A vacuum gauge has to go into a pipe port that is too large for it. Please design the adapter.

The port faces up: Rp1/2, with a countersunk mouth. A male R1/2 taper end enters it 12 mm below the port's face when wrenched with sealant, give or take half a turn.

The gauge has a G1/4 B stud to EN 837, 13 mm long, under a 14 mm square shank. A 5 mm spigot goes 2 mm beyond the stud. It seals on a flat washer, 9.5 × 5.2 × 1.5 mm, squeezed under the stud's end.

The gauge must be fully tight on its washer and still end up with its dial to the front. Keep it low. Inside is 10 mbar, outside is room air. One per chamber, 200 a year.

The gauge tightens wherever its washer says, so the dial's direction must come from the other thread. The taper allows that: the gauge goes tight into the bush first, then the bush is turned until the dial faces front.

I turn it from hexagon brass bar, C360, and nickel plate it. The hexagon is 25 mm across flats and 7 mm high. Below it the R1/2 end is 16 mm long, so 4 mm stays free above the port for that last adjustment.

The gauge's port is 13 mm deep and sinks 6 mm below the hexagon into the taper end, which keeps the gauge low. Its floor is flat for the washer. A 13.4 mm undercut, 3 mm wide, lets the tap run out above the floor and leaves about 2.7 mm of wall to the outer thread's root. Thread and floor are cut in one chucking, so the washer is squeezed evenly. The 5.5 mm through bore clears the spigot.

The model, in FreeCAD:

```python
"""Reducing bush, drawn upside down: the taper end points up from z = 0, and the gauge's port opens downward at the hexagon's far face."""

import FreeCAD as App
import Part
from FreeCAD import Vector
from math import cos, radians, sin, tan

PIPE_D = 20.955
GAUGE_THREAD = 13.157
PIPE_L = 16
PIPE_LEAD = 1.3
TAPER = 1 / 16
HAND_TIGHT = 8.2
EDGE = 0.5
BUSH_AF, BUSH_H = 25, 7
BUSH_DEPTH, BUSH_BORE, BUSH_RELIEF_D, BUSH_RELIEF_W = 13, 5.5, 13.4, 3  # EN 837 G1/4 port with a flat floor
BUSH_FLOOR = BUSH_DEPTH - BUSH_H
AXIS = Vector(0, 0, 1)


def half_section(points):
    """The sketch of a turned piece, from (radius, length) corners."""
    corners = [Vector(r, 0, z) for r, z in points]
    return Part.Face(Part.makePolygon(corners + corners[:1]))


def taper_r(length):
    """Crest radius of an R1/2 thread, so far from its tip."""
    return (PIPE_D + (length - HAND_TIGHT) * TAPER) / 2


def pipe_end(shoulder):
    """Corners of a male R1/2 end, from its shoulder to its chamfered tip."""
    tip = shoulder + PIPE_L
    return [(taper_r(PIPE_L), shoulder), (taper_r(PIPE_LEAD), tip - PIPE_LEAD), (taper_r(PIPE_LEAD) - PIPE_LEAD, tip)]


def hexagon(af, height):
    """A hexagon under z = 0, its corners chamfered at 30 degrees."""
    r, drop = af / 2 - EDGE, 3 * tan(radians(30))
    corner_r = af / 2 / cos(radians(30))
    corners = [Vector(corner_r * cos(radians(a)), corner_r * sin(radians(a)), 0) for a in range(0, 360, 60)]
    head = Part.Face(Part.makePolygon(corners + corners[:1])).extrude(Vector(0, 0, -height))
    turned = half_section([(0, 0), (r, 0), (r + 3, -drop), (r + 3, drop - height), (r, -height), (0, -height)])
    return head.common(turned.revolve(Vector(0, 0, 0), AXIS, 360))


bush = hexagon(BUSH_AF, BUSH_H)
pipe = half_section([(0, 0), *pipe_end(0), (0, PIPE_L)]).revolve(Vector(0, 0, 0), AXIS, 360)
bush = bush.fuse(pipe).removeSplitter()

base = Vector(0, 0, -BUSH_H)
bush = bush.cut(Part.makeCylinder(BUSH_BORE / 2, BUSH_H + PIPE_L, base))
bush = bush.cut(Part.makeCylinder(GAUGE_THREAD / 2, BUSH_DEPTH, base))
bush = bush.cut(Part.makeCylinder(BUSH_RELIEF_D / 2, BUSH_RELIEF_W, Vector(0, 0, BUSH_FLOOR - BUSH_RELIEF_W)))

result = bush.removeSplitter()
Part.show(result)
```
